Each of three small plastic gears in a vane motor turns on a fixed pin like this one; the yearly need is 6 million. Datum: top face of the lower plate.
- Lower plate: 0.8 thick, with a 1.0 mm hole that opens at 90° to 1.7 mm on the underside. Another plate lies flat against that underside, so nothing may project.
- Upper plate: from 5.4 to 6.2 up, with a 1.03 mm hole; the pin may not stand out of its top. It is lowered over all the pins at once.
- Gear: bore 1.05 mm, 4.9 long. Its lower end must run 0.3 clear of the plate.
- Worst load: about 25 N sideways, spread along the gear, when the vane is forced by hand.
- The gaps between teeth are 0.05, so the pin must bend much less than that.
- Greased once, for ten years in damp air.

Held only at its foot, a 1 mm pin under 25 N would bend about 0.05 mm at the tip, as much as the whole tooth gap. Held in both plates, it bends only until it meets the wall of the upper hole: 0.015 mm at the top, under a third of the gap. Those 0.015 mm add 14 N mm at the clamped foot, so the stress there is (25 × 5.4/8 + 14) N mm over 0.098 mm³, or about 320 MPa; hard-drawn stainless wire bears over 1000. So the pin reaches 6.1 mm up, 0.7 mm into the upper plate and 0.1 short of its top.

Hard-drawn stainless wire gives a smooth journal that doesn't rust in damp air, and heading forms it without waste at this number. The one upset feature is a collar, 2 mm across and 0.3 high: it seats on the plate and is the gear's thrust face. The tail is staked into the countersink and ends flush. The tip tapers by 0.2 mm a side over 0.3 mm, so that the upper plate finds all the pins.

CAD program (build123d, mm):

```python
"""Gear pin."""

from math import pi
from build123d import *

T = 0.8
SLIP_FIT = 0.03  # of pins in the holes that locate them; 0.02 where these are plated
LEAD_IN = 0.3
POINT = 0.2  # a side, over the length of the lead-in, on pins and in their bores
CAN_H = 19
LABEL_T = 0.1
BOBBIN_H = 4.3
PIP_H = 0.1  # of the small pips under each coil's bobbin, once crushed
PIN_D = 1  # hard-drawn wire, held at both ends
PIN_SHORT = 0.1  # the pin ends this far below the upper plate's top
PIN_COLLAR_D = 2
PIN_COLLAR_H = 0.3
PIN_SINK_D = 1.7
CAN_Z = LABEL_T
TOP_Z = CAN_Z + CAN_H
REAR_BOBBIN_Z = CAN_Z + T + PIP_H
MIDDLE_Z = REAR_BOBBIN_Z + BOBBIN_H + T
FRONT_BOBBIN_Z = MIDDLE_Z + T + PIP_H
GEAR_PLATE_Z = FRONT_BOBBIN_Z + BOBBIN_H + T
GEAR_FLOOR_Z = GEAR_PLATE_Z + T


def pointed_tail(hole, volume):
    """The corners (r, z) of a pin's tail below z = 0. It slips into the hole, and has the volume that staking spreads."""
    r = (hole - SLIP_FIT) / 2
    tip = r - POINT
    length = volume / (pi * r**2) + LEAD_IN * (1 - (r**2 + r * tip + tip**2) / (3 * r**2))
    return [(0, -length), (tip, -length), (r, LEAD_IN - length), (r, 0)]


def gear_pin_profile(staked):
    """Tail, the collar on which the gear rides, and the journal."""
    r, sink, top = PIN_D / 2, (PIN_SINK_D - PIN_D) / 2, TOP_Z - PIN_SHORT - GEAR_FLOOR_Z
    head = [(0, -T), (PIN_SINK_D / 2, -T), (r, sink - T), (r, 0)]
    foot = head if staked else pointed_tail(PIN_D, pi * (r**2 * T + sink**2 * (r + sink / 3)))
    collar = [(PIN_COLLAR_D / 2, 0), (PIN_COLLAR_D / 2, PIN_COLLAR_H), (r, PIN_COLLAR_H)]
    return [*foot, *collar, (r, top - LEAD_IN), (r - POINT, top), (0, top)]


staked = True
profile = gear_pin_profile(staked)

with BuildPart() as piece:
    with BuildSketch(Plane.XZ):
        Polygon(profile)
    revolve(axis=Axis.Z)

result = piece.part
```
